A collaborative robot arm stands on this foot, which passes up to 150 N m of tilt or twist into a table or pedestal. Take the centre of its underside as datum, z up. The table has four M8 threads on a 132 mm circle at 45°, and two 8 mm pins at x = ±64 mm, 8 mm high. On our pedestal four M12 screw heads, 18 mm across and 12 mm high, also stand inside the foot, at x and y = ±22.5 mm. The first joint, 116 mm across, begins at z = 99 mm; its 18 ridges (30° flanks, the one at +x wider) hang from z = 94.0 to 92.4 mm between radii 41 and 46 mm. A clamp with 30° flanks works between z = 87 and 99 mm on a collar 92 mm across with an 87 mm neck. A 2.5 mm key pin belongs at radius 40.8 mm, 10° from +x. The arm's 10 mm cable needs an M20 gland, 24 mm long, and leaves downward or sideways; an M4 earth screw is needed inside. We make 3,000 a year, for splashed workshops.

The foot joins a wide bolt circle to a narrow clamped collar, so it is a hollow cone, turned from 6061-T6 bar and anodised. It is 149 mm across below, which leaves metal outside the bolts, and 116 mm above, flush with the joint.

Tilt of 150 N m across two opposite bolts pulls one with 150 / 0.132 = 1.1 kN, little for an M8. The bolts pass an 18 mm skirt, and milled pockets open outward give the key room.

One pin enters a round hole and the other a 10 mm slot, so the hole sets the place and the slot only the angle. A 5 mm deck at z = 32 mm takes the gland, whose end stays 8 mm above the table. With an elbow gland instead, a notch 12 mm wide and 14 mm high lets the cable out sideways.

Anodising insulates, so a foot anodised all over gives the earth screw no sure contact. The M4 hole and a 10 mm spot round it on top of the deck are therefore masked first, with a flanged silicone plug. The lug's ring, about 8 mm across, then lies wholly on bare metal. The gland below and the sealed joint above keep splashes off the spot, and thread lock on the screw closes the hole.

Eighteen grooves, 1.6 mm deep, are milled in the top face at z = 93.8 mm.

The part in build123d (millimetres):

```python
"""Foot."""

import math
from functools import cache
from types import SimpleNamespace as Sizes
from build123d import *

SHOULDER_Z = 162.5
FLANK = math.tan(math.radians(30))  # teeth and clamp flanks
COUPLING = Sizes(band=12, grip=1.15, tip_r=46, neck_r=43.5, tip=2, root=1.5, pass_r=38.5, ring_r=41, teeth=18, tooth_h=1.6, tooth_w=6, key_w=8, air=0.2)
KEY_PIN = Sizes(d=2.5, length=8, out=3.5, r=40.8, angle=10, notch=3)  # turned any other way, a clamped seam stands too far open for its clamp
WRIST_SEAM = Sizes(band=8, grip=0.75, land_r=36.2, collar_r=34.5, seat_r=34.2, bore_r=31.5, pass_r=28.5, screw=3, screws=8, at=4.3, sunk=(0, 135, 225), o_ring=61)
SEAM_STEP = 0.5
SEAM_LAND = 0.8
LARGE = Sizes(
    name="Large", r=58, wall=3.5, port_z=63.5, port=62.3, seam=COUPLING, rim=35, slope=26, blend=3.5,
    lugs={45: 16, 135: 35, 225: 35, 315: 16},  # angle: length of the lid screw
    crown=64.5, crown_slope=8, crown_r=34, lid_pads=(),
    gear_r=55, gear_z=5, spline_r=42.5, spline_w=10, teeth_r=32, race_r=44.5, race_z=15, race_w=21, brim=3, front_t=4,  # size 25 gear
    screw=4, screws=12, gear_pcd=102, gear_screw=35, output_pcd=74, output_screw=25, shoulder_t=7,
    floor_z=-1, recess_r=41, seal_r=45, seal_z=2, seal_w=6, hub_r=25, lip_seal=(29, 38, 4), register_over=(0.002, 0.027),
    stator_r=42.5, gap_r=31.5, stack=13, winding=5.5, stack_rim=2.2, rotor_r=25.5, lead_r=36.5, lead_d=7,
    bearing=(30, 42, 7), tube_bearing=(20, 27, 4), cam_r=14, shaft_bore_r=12, tube_bore_r=8, preload=(0.45, 6),
    star_r=31, star_root_r=23, star_arm=7, pin_r=29.5, clutch_r=18.5, clutch_pack=0.9, clutch_flat=0.6,
    solenoid=Sizes(d=14, length=22, nose=10, pitch=1, pin=6, core=8, ohms=48), motor_ring_r=19, motor_track_r=17, output_ring_r=18, output_track_r=16,
    post_r=37, post_d=8, post_rise=2, plate_r=43, rib=6, gate=7, bundle=7, board_r=44, board_flat=42, pad=(16, 15), pad_r=28.5,
    bus=["+48V", "+48V", "GND", "GND", "BUS_A", "BUS_B"], fuse=4, plugs=("VH", "VH", "VH", "PH"),
    sockets=[(22.5, 20.5, 0), (10.5, -28, 0), (-28.5, 19.5, 0), (-26, -25, 0)])  # side port, hollow shaft, motor, brake: x, y, turn
SMALL = Sizes(
    name="Wrist", r=38, wall=3, port_z=47, port=44.7, seam=WRIST_SEAM, rim=25, slope=23, blend=4,
    lugs={60: 25, 180: 35, 300: 25},
    crown=60, crown_slope=1.5, crown_r=18, lid_pads=(150,),
    gear_r=35, gear_z=2, spline_r=25, spline_w=6, teeth_r=18.2, race_r=27, race_z=9, race_w=13.5, brim=2.5, front_t=3,  # size 14 gear
    screw=3, screws=8, gear_pcd=64, gear_screw=25, output_pcd=44, output_screw=16, shoulder_t=6,
    floor_z=-2, recess_r=25.5, seal_r=28, seal_z=1, seal_w=4, hub_r=16, lip_seal=(19, 27, 4), register_over=(0.001, 0.023),
    stator_r=25, gap_r=17.5, stack=14, winding=4, stack_rim=1.6, rotor_r=13, lead_r=21.8, lead_d=4,
    bearing=(20, 27, 4), tube_bearing=(12, 18, 4), cam_r=9, shaft_bore_r=7.5, tube_bore_r=4, preload=(0.3, 4),
    star_r=19, star_root_r=15, star_arm=5, pin_r=18, clutch_r=11.5, clutch_pack=0.6, clutch_flat=0.3,
    solenoid=Sizes(d=8, length=20, nose=6, pitch=0.5, pin=4, core=5, ohms=96), motor_ring_r=12.5, motor_track_r=11, output_ring_r=13, output_track_r=11,
    post_r=22.6, post_d=6, post_rise=0, plate_r=24.8, rib=0, gate=4, bundle=4, board_r=33.5, board_flat=27, pad=(9, 12), pad_r=18.5,
    bus=["+48V", "GND", "BUS_A", "BUS_B"], fuse=1, plugs=("Nano-Fit", "Nano-Fit", "XH", "PH"),
    sockets=[(15, 15, 270), (21.5, -0.5, 180), (-18, 17, 0), (3, -27, 0)])
LIP = 1.5
WEB_T = 5
SPRING_T = 1
STAR_T = 2
PLATE_T = 2.5
PAD_T = 3
BOARD_T = 1.6
RING_LAND = 2
CLUTCH = Sizes(washer=0.5, plate=0.5, lining=0.5, spring=2, play=0.05, ring=0.6, ring_w=1.6, groove=0.7, groove_deep=0.4)
ENCODER = Sizes(motor_t=4, motor_gap=2, output_t=2, output_gap=2.6, hub=5, hub_wall=3.5, screw=3)  # reflecting code rings; the gaps are to the board
for j in (LARGE, SMALL):  # the stack along the axis
    j.brim_z = j.race_z + j.race_w
    j.front_z = j.brim_z + j.brim
    j.shoulder_z = j.front_z + j.front_t
    j.stack_z = j.shoulder_z + j.winding + 1.5
    j.web_z = j.stack_z + j.stack + j.winding + 1
    j.web_top = j.web_z + WEB_T
    j.spring_z = j.web_z + j.bearing[2]
    j.boss_top = j.spring_z + SPRING_T + LIP
    j.clutch_z = j.spring_z + CLUTCH.washer + CLUTCH.spring
    j.star_z = j.clutch_z + CLUTCH.plate + CLUTCH.lining
    j.clip_z = j.star_z + STAR_T + CLUTCH.lining + CLUTCH.plate
    j.bearing_z = j.shoulder_z - j.bearing[2]
    j.input_seal_z = j.bearing_z - RING_LAND - 0.5
    j.grooves_z = (j.bearing_z - CLUTCH.groove / 2, j.clip_z + CLUTCH.ring - CLUTCH.groove / 2)
    j.post_z = j.web_top + j.post_rise
    j.plate_z = j.clip_z + 1.5
    j.board_z = j.plate_z + PLATE_T + PAD_T
    j.shaft_top = j.board_z - ENCODER.motor_gap
    j.output_ring_z = j.board_z + BOARD_T + ENCODER.output_gap
    j.tube_top = j.output_ring_z + ENCODER.output_t + ENCODER.hub
    j.lug_r = j.r - 7.5
EDGE = 0.4
DOWEL_PLAY = 0.03  # on the diameter
FOOT = Sizes(r=74.5, skirt=18, height=SHOULDER_Z - LARGE.port_z - COUPLING.band, pcd=132, hole=8.5, pocket_r=7.5, pocket_angle=35,
             hollow_r=55, deck_z=32, deck_t=5, pin_x=64, pin=8, pin_deep=10, pin_slot=10, notch_w=12, notch_h=14, socket=20, earth=(0, 30))
DOWN = (Align.CENTER, Align.CENTER, Align.MAX)
CUT = Mode.SUBTRACT
STUD = Sizes(d=4, length=10, flange=1, flange_d=9, lug=1)


def polar(r, angle, z=0):
    return (r * math.cos(math.radians(angle)), r * math.sin(math.radians(angle)), z)


def circle_of(pcd, count, z=0, start=0):
    return [polar(pcd / 2, start + 360 * k / count, z) for k in range(count)]


def outline(points, plane=Plane.XZ):
    """A closed sketch. A third number chamfers that corner; a negative one rounds it."""
    with BuildSketch(plane) as sketch:
        Polygon(*[p[:2] for p in points], align=None)
        for x, y, size in (p for p in points if len(p) == 3):
            corner = sketch.vertices().sort_by_distance((x, y, 0))[0]
            if size > 0:
                chamfer(corner, size)
            else:
                fillet(corner, -size)
    return sketch.sketch


def holes(places, d, depth):
    """Holes that go down from each place."""
    with Locations(*places):
        Cylinder(d / 2, depth, align=DOWN, mode=CUT)


def coupling_neck(way):
    """Neck and 30 degree flank of a clamped flange, outward from its shoulder."""
    c = COUPLING
    tip = c.band / 2 - c.tip
    return [(c.neck_r, 0, -c.root), (c.neck_r, way * (tip - (c.tip_r - c.neck_r) * FLANK), -c.root), (c.tip_r, way * tip)]


GROOVED_FACE = (COUPLING.band + COUPLING.tooth_h) / 2


def face_teeth(middle, low, high):
    """The ring of V teeth between two levels, narrow end down; the first is the wider key."""
    c = COUPLING
    with BuildPart() as teeth:
        for k in range(c.teeth):
            narrow, wide = ((c.tooth_w if k else c.key_w) / 2 + (z - middle) / FLANK for z in (low, high))
            plane = Plane.YZ.rotated((0, 0, 360 * k / c.teeth)).offset(c.pass_r - 2)
            extrude(outline([(-narrow, low), (narrow, low), (wide, high), (-wide, high)], plane), c.tip_r - c.pass_r + 3, dir=plane.z_dir)
    return teeth.part


@cache
def coupling_grooves():
    return face_teeth(COUPLING.band / 2, GROOVED_FACE - COUPLING.tooth_h, GROOVED_FACE + 0.1)


def key_pin(z):
    return polar(KEY_PIN.r, KEY_PIN.angle, z)


def cut_grooved_face(frame):
    with Locations(frame):
        add(coupling_grooves(), mode=CUT)
    holes([frame * Pos(key_pin(GROOVED_FACE))], KEY_PIN.d - 0.02, KEY_PIN.length - KEY_PIN.out)


def port_profile(s):
    """The receiving half of a seam, from its shoulder round to its bore: a grooved flange or a collar."""
    if s is COUPLING:
        return [*coupling_neck(1), (s.tip_r, GROOVED_FACE), (s.pass_r, GROOVED_FACE)]
    end = s.band - SEAM_STEP
    return [(s.land_r, 0), (s.land_r, SEAM_LAND), (s.collar_r, SEAM_LAND), (s.collar_r, end), (s.bore_r, end, EDGE), (s.bore_r, SEAM_STEP), (s.pass_r, SEAM_STEP)]


def foot_profile():
    f, top = FOOT, FOOT.height
    flange = [(p[0], p[1] + top, *p[2:]) for p in port_profile(COUPLING)]
    return [(f.hollow_r, 0, 1), (f.r, 0, 0.5), (f.r, f.skirt, -20), (LARGE.r, top - 4, -15), (LARGE.r, top), *flange, (COUPLING.pass_r, f.deck_z + f.deck_t), (f.socket / 2, f.deck_z + f.deck_t),
            (f.socket / 2, f.deck_z), (f.hollow_r - 2, f.deck_z, -5), (f.hollow_r, f.skirt)]


def foot_pocket():
    """Plan of a bolt pocket on +x: a round end that opens outward in a V."""
    f = FOOT
    tip = f.pcd / 2 - f.pocket_r / math.sin(math.radians(f.pocket_angle))
    half = (f.r + 5 - tip) * math.tan(math.radians(f.pocket_angle))
    return [(tip, 0, -f.pocket_r), (f.r + 5, -half), (f.r + 5, half)]


LARGE.rated, LARGE.peak, SMALL.rated, SMALL.peak = 67, 150, 7.8, 28  # N m: the gears' ratings at 2000 rpm, and the joints' limits. Motor and gear bear 106 (wrists 11) on average.
LARGE.port_arch, SMALL.port_arch = [(24, 20, 114), (36, 13, 119), (49, 4, 108)], [(16, 14, 92), (25, 9, 95), (32, 2, 85)]
LARGE.shaft_arch, SMALL.shaft_arch = [(10, -26, 115), (5, -13, 121), (0, -1, 116)], [(20, 0, 95), (11, 0, 101), (1, 0, 96)]
LARGE.port_way, SMALL.port_way = [(53, 0, 78), (58, 0, 68), (70, 0, LARGE.port_z)], [(36, 0, 58), (40, 0, 50), (49, 0, SMALL.port_z)]
LARGE.port_loop = [(52, -4, 78), (54, -18, 66), (62, -20, 50), (63, -2, 41), (61, 17, 50), (56, 17, 64), (59, 4, 65), (71, 0, LARGE.port_z)]
SMALL.port_loop = [(35, -2, 61), (34, -12, 52), (41, -16, 39), (44, -2, 32), (43, 13, 38), (39, 14, 49), (41, 4, 49), (49, 0, SMALL.port_z)]
LARGE.motor_way, SMALL.motor_way = [(-12, 33, 108), (-19, 26, 116)], [(-7, 20, 84), (-12, 19, 91)]
LARGE.brake_way, SMALL.brake_way = [(-15, -26, 115), (-23, -25, 113), (-26, -25, 105)], [(-6, -18, 93), (1, -25, 92), (3, -27, 85)]
LARGE.phase, SMALL.phase = ("AWG18", 7.5), ("AWG22", 1.3)
LARGE.leads, SMALL.leads = (45, 32), (34, 32)  # free lengths of the motor's and the brake's leads
LARGE.arches, SMALL.arches = (65, 48), (50, 42)  # and of the bus wires at their two plugs in a joint

f = FOOT
with BuildPart() as foot:
    revolve(outline(foot_profile()), Axis.Z)
    for angle in (45, 135, 225, 315):
        extrude(outline(foot_pocket(), Plane.XY.rotated((0, 0, angle)).offset(f.skirt)), f.height, dir=(0, 0, 1), mode=CUT)
    holes(circle_of(f.pcd, 4, f.skirt, 45), f.hole, f.skirt)
    holes([(-f.pin_x, 0, f.pin_deep)], f.pin + DOWEL_PLAY, f.pin_deep)
    with BuildSketch(Pos(f.pin_x, 0)):  # the hole sets the foot's place, and this slot only its angle
        SlotOverall(f.pin_slot, f.pin + DOWEL_PLAY)
    extrude(amount=f.pin_deep, mode=CUT)
    holes([(*f.earth, f.deck_z + f.deck_t)], STUD.d, f.deck_t)  # earth screw: mask the hole, and a spot of 10 round it on top of the deck, before anodising
    with BuildSketch(Plane.XZ):  # side exit for the cable
        SlotOverall(2 * f.notch_h, f.notch_w, rotation=90)
    extrude(amount=f.r + 1, mode=CUT)
    cut_grooved_face(Pos(0, 0, f.height))

result = foot.part
```
